The removable roof of a robot's turret must be held down along each of its two gable walls, and this part does it. We need 24 a year.

With x rearward from the turning axis and z up from the floor, the roof's outer surface runs through (40, 1098), (225, 1265), (405, 1265) and (605, 1058). It is 10 mm thick, with outside bend radii of 34 mm. Under its level ridge stands the top edge of a 15 mm steel gable wall.

A hose clamp sits on the ridge between the two gables, and the hoses can tug at it with about 240 N. Hoses also sweep over the roof, so nothing may stand up to catch them. Fitters take the roof off for service, in oil mist and grit.

240 N is little, so what matters here is a smooth top and quick removal. I use a strip of 6 mm S235, 70 mm wide, cut flat and bent twice on the brake. Its inner radius is 34 mm, the same as the roof's outer one, so it lies flat on all three faces. The two bends also stop it from turning or sliding fore and aft.

Two M6 countersunk screws at x = 265 and 365 go through strap and roof into the edge of the gable. Their countersinks are 3.5 mm deep and stay within the 6 mm, so no head stands up. The strip's own edges would if they were left square: steps 6 mm high, which can catch and chafe a hose. So all its upper edges, along the sides and across the ends, are rounded to 3 mm before it is painted. A hose thicker than 6 mm that slides across the roof then meets only the rounding. The strip is centred on the gable, which puts the screws in the middle of its 15 mm edge. Paint is enough against the mist.

The part in CadQuery (millimetres):

```python
"""Roof strap."""

import cadquery as cq

CLEARANCE = {3: 3.4, 4: 4.5, 5: 5.5, 6: 6.6, 8: 9, 10: 11, 12: 13.5, 16: 17.5, 20: 22, 24: 26}


def inset(path, distance):
    """The corners of an open path, moved to its right."""
    normals = [cq.Vector(b[1] - a[1], a[0] - b[0]).normalized() for a, b in zip(path, path[1:])]
    mitres = [(a + b) * (1 / (1 + a.dot(b))) for a, b in zip(normals[:1] + normals, normals + normals[-1:])]
    return [(p[0] + m.x * distance, p[1] + m.y * distance) for p, m in zip(path, mitres)]


SIDE_T = 15
GABLE_Y = -450
ROOF = [(40, 1098), (225, 1265), (405, 1265), (605, 1058)]
ROOF_T = 10
ROOF_R = 24
STRAP_W, STRAP_T, STRAP_Y = 70, 6, GABLE_Y + SIDE_T / 2
STRAP_EDGE_R = 3  # on all upper edges, so that hoses slide over them
SCREW_D = 6
SCREW_X = (265, 365)

# the sheet lies on the roof and is bent at both ends of the ridge
part = (
    cq.Workplane("XZ", origin=(0, STRAP_Y + STRAP_W / 2, 0))
    .polyline(inset(ROOF, -STRAP_T) + ROOF[::-1])
    .close()
    .extrude(STRAP_W)
    .edges("|Y and >>Z[-2]")
    .fillet(ROOF_R + ROOF_T)
    .edges("|Y and >Z")
    .fillet(ROOF_R + ROOF_T + STRAP_T)
)

# from the ridge's edges the rounding runs on round both bends; the others are the ends' upper edges
part = part.edges("(|X and >Z) or <X or >X").fillet(STRAP_EDGE_R)

# clearance holes, countersunk
part = (
    part.faces(">Z")
    .workplane(origin=(0, STRAP_Y, 0))
    .pushPoints([(x, 0) for x in SCREW_X])
    .cskHole(CLEARANCE[SCREW_D], 2 * 1.13 * SCREW_D, 90)
)

result = part
```
